This is the face of a lockable 3U rack drawer, and what people pull it open by. Datum: the front face of the housing's rack flanges, their lower edge and the centreline.

The tray offers a flat, flanged front 1.2 mm ahead of the datum, 407.8 mm wide, from 4 to 120 mm up. The housing's bends show out to 221 mm each side of centre and should be covered. Rack washers begin at 224.5 mm. The units above and below leave 0 to 132.5 mm of height. The cabinet door shuts 28 mm ahead of the datum.

A cam lock goes on the centreline, 107.5 mm up. Its finished hole is 19.3 mm across with upright flats 16.26 mm apart, and its head is 23 mm in diameter. Expect pulls and sideways knocks of 250 N from bare hands. Indoor use; 3,000 a year.

A separate handle would cost a part and crowd the door, so the panel's top edge folds forward into a lip over the full width. It reaches 20 mm beyond the panel's face, enough for fingertips, and ends 23.2 mm ahead of the datum against the door's 28.

The piece is 2 mm S235, laser cut with one bend. At 442 mm wide it just covers the housing's bends and stays 3.5 mm off the washers. It runs from 1.5 to 132 mm up, inside its own 3U. The lip's front corners have a 10 mm radius and the panel's lower corners 2 mm, because hands meet them.

The lock's hole is cut at 19.46 x 16.42 mm and comes to size with 0.08 mm of powder on each edge; its flats keep the lock from turning. Spot welds to the tray's flanges are dressed on the face before coating.

The model, in CadQuery:

```python
"""Front panel."""

import cadquery as cq

THICK = 2  # the panel's sheet
COAT = 0.08  # powder on each face
CORNER_R = 2  # the panel's lower corners, where hands meet them
GAP = 1.2  # between the shut front and the housing's rack flanges
PANEL_W, PANEL_H, PANEL_Z = 442, 130.5, 1.5
PANEL_TOP = PANEL_Z + PANEL_H
LIP, LIP_R = 22, 10
LOCK_Z = 107.5
LOCK_HOLE_D, LOCK_HOLE_FLATS = 19.3 + 2 * COAT, 16.26 + 2 * COAT  # the standard cut-out once coated


def double_d(plane, d, flats, depth):
    flat_sides = plane.rect(flats, d).extrude(depth)
    return plane.circle(d / 2).extrude(depth).intersect(flat_sides)


panel = (
    cq.Workplane("YZ")
    .moveTo(-GAP, PANEL_Z)
    .lineTo(-GAP, PANEL_TOP - 2 * THICK)
    .tangentArcPoint((-2 * THICK, 2 * THICK))
    .lineTo(-GAP - LIP, PANEL_TOP)
    .lineTo(-GAP - LIP, PANEL_TOP - THICK)
    .lineTo(-GAP - 2 * THICK, PANEL_TOP - THICK)
    .tangentArcPoint((THICK, -THICK))
    .lineTo(-GAP - THICK, PANEL_Z)
    .close()
    .extrude(PANEL_W / 2, both=True)
)
panel = panel.edges("|Z and <Y").fillet(LIP_R)
panel = panel.edges("|Y and <Z").fillet(CORNER_R)

lock_plane = cq.Workplane("XZ", origin=(0, -GAP, LOCK_Z))
panel = panel.cut(double_d(lock_plane, LOCK_HOLE_D, LOCK_HOLE_FLATS, THICK))

result = panel
```
